This rail ties two frame posts together, at floor or table level of a robot cell and its console. The posts' facing sides are 710 mm apart.

From each post, on the rail's centreline, stands a steel bolt: 8 mm shank, 30 mm long, with a 90° vee groove centred 19.4 mm from the post's face. The rail must be drawn tight against the post by that groove, and be released again with a hand key from the inner side.

The inner side also takes the 8 mm tongue of a board, 7 mm deep and centred 20 mm above the centreline, and brackets on the centreline. Panels in gaskets enter from above and below; they need grooves 8.2 mm wide and 9 mm deep. The outer side faces visitors. The console is fed with 230 V, and the frame is earthed through its joints, so bare metal must meet there.

A push on the cell puts 26 N m on each end, in the upright plane. Yearly need: 60.

An end moment of 26 N m tries to rock the rail on the post. I make the section 80 mm high, so the lever from bolt to edge is 40 mm and the bolt must pull with 26 / 0.04 = 650 N. At 40 mm height it would be 1,300 N.

The rail is a 6063-T6 extrusion, 40 mm wide and sawn to 710 mm. Its outer face is closed. The inner face has three grooves at 20 mm pitch: one takes the board, and the middle one the brackets. One groove each above and below holds panels.

An 8.2 mm bore runs through the core for the bolts. M5 threads, 20 mm from each end, lead from the middle groove into that bore. They stand 0.6 mm farther from the post than the bolt's vee, so a cone-point screw rides on the vee's outer flank and draws the joint shut. After drilling and tapping in a jig, the rail is anodised, with its threads and sawn ends masked. The anodic layer insulates, and the rail is earthed through its set screws and the bolts.

CAD program (build123d, mm):

```python
"""Wide rail."""

import functools
import math
from typing import NamedTuple
from build123d import *

PROFILE = 40
PROFILE_WALL = 2.5
WIDE_RAIL = 80
SLOT, SLOT_DEPTH, SLOT_CAVITY, SLOT_PITCH = 8.2, 9, 15, 20
RAIL_CORE = 8.2
SET_SCREW_IN = 20
POST_PITCH = 750
RAIL_LENGTH = POST_PITCH - PROFILE
SLOT_FLOOR = PROFILE / 2 - SLOT_DEPTH
NY = (0, -1, 0)
UP = (Align.CENTER, Align.CENTER, Align.MIN)
BOTH = (-1, 1)
COARSE = {2.5: 0.45, 3: 0.5, 4: 0.7, 5: 0.8, 6: 1, 8: 1.25}


def tan(angle):
    return math.tan(math.radians(angle))


def facing(at, way):
    return Plane(tuple(at), z_dir=tuple(way)).location


class Holes(NamedTuple):
    """Like holes: their mouths, the way into the piece, and their form. A thread is plain at its major diameter."""

    places: list
    along: tuple
    d: float
    depth: float
    kind: str = "drilled"
    through: bool = False
    counterbore: tuple = (0, 0)
    countersink: float = 0
    fine_pitch: float = 0
    pointed: bool = False

    @property
    def pitch(self):
        return self.fine_pitch or COARSE[self.d]

    @property
    def drill_depth(self):
        return self.depth + (2 * self.pitch if self.kind == "tapped" and not self.through else 0)

    def seats(self, lift=0):
        """Where the screws' heads bear."""
        return [facing(Vector(p) + Vector(self.along) * (self.counterbore[1] - lift), -Vector(self.along)) for p in self.places]

    def threads(self):
        return [{"male": False, "d": self.d, "pitch": self.pitch, "from": Vector(p), "to": Vector(p) + Vector(self.along) * self.depth} for p in self.places]


def cut_holes(*sets):
    for holes in sets:
        with Locations(*[facing(p, holes.along) for p in holes.places]):
            Cylinder(holes.d / 2, holes.depth, align=UP, mode=Mode.SUBTRACT)
            if holes.drill_depth > holes.depth:
                Cylinder((holes.d - holes.pitch) / 2, holes.drill_depth, align=UP, mode=Mode.SUBTRACT)
            if holes.pointed:
                with Locations((0, 0, holes.depth)):
                    Cone(holes.d / 2, 0, holes.d / 2 / tan(59), align=UP, mode=Mode.SUBTRACT)
            if holes.counterbore[0]:
                Cylinder(holes.counterbore[0] / 2, holes.counterbore[1], align=UP, mode=Mode.SUBTRACT)
            if holes.countersink:
                Cone(holes.countersink / 2, 0, holes.countersink / 2, align=UP, mode=Mode.SUBTRACT)


def polygon(points, plane=Plane.XY):
    with BuildSketch(plane) as shape:
        with BuildLine():
            Polyline(*points, close=True)
        make_face()
    return shape.sketch


def cut_slot(x, y, angle):
    """A T-slot whose mouth lies at x, y and looks along the angle."""
    half = [(1, SLOT / 2), (-PROFILE_WALL, SLOT / 2), (-PROFILE_WALL, SLOT_CAVITY / 2), (-5.5, SLOT_CAVITY / 2), (-SLOT_DEPTH, SLOT / 2)]
    with Locations(Location((x, y), angle)):
        Polygon(*half, *[(u, -v) for u, v in reversed(half)], align=None, mode=Mode.SUBTRACT)


@functools.cache
def rail_section(height):
    """The closed face looks along -x."""
    h, top, wall, lip = PROFILE / 2, height / 2, PROFILE_WALL, SLOT_CAVITY / 2 + PROFILE_WALL
    with BuildSketch() as section:
        RectangleRounded(PROFILE, height, 2)
        cut_slot(0, top, 90)
        cut_slot(0, -top, -90)
        for z in (0,) if height == PROFILE else (-SLOT_PITCH, 0, SLOT_PITCH):
            cut_slot(h, z, 0)
        Circle(RAIL_CORE / 2, mode=Mode.SUBTRACT)
        with Locations(*[((h - wall + lip) / 2, side * (top - h + (h - wall + lip) / 2)) for side in BOTH]):
            Rectangle(h - wall - lip, h - wall - lip, mode=Mode.SUBTRACT)
        if height == PROFILE:
            half = [(wall - h, top - wall), (-lip, top - wall), (-lip, 12), (-7, 8)]
            add(polygon(half + [(x, -y) for x, y in reversed(half)]), mode=Mode.SUBTRACT)
        else:
            roof, back = top - SLOT_DEPTH - wall, SLOT_FLOOR - wall
            for side in BOTH:
                add(polygon([(x, side * y) for x, y in ((wall - h, wall / 2), (-7, wall / 2), (-3, 7), (back, 7), (back, roof), (wall - h, roof))]), mode=Mode.SUBTRACT)
    return section.sketch


def core_threads(places):
    """M5 from the floor of the inner slot into the core."""
    return Holes([(x, SLOT_FLOOR, 0) for x in places], NY, 5, 9.5, "tapped")


def set_screw_holes(length):
    return core_threads([side * (length / 2 - SET_SCREW_IN) for side in BOTH])


WIDE_RAIL_HOLES = [set_screw_holes(RAIL_LENGTH)]
height = WIDE_RAIL
length = RAIL_LENGTH
holes = WIDE_RAIL_HOLES

with BuildPart() as profile:
    extrude(Plane.YZ * rail_section(height), length / 2, both=True)
    cut_holes(*holes)

result = profile.part
```
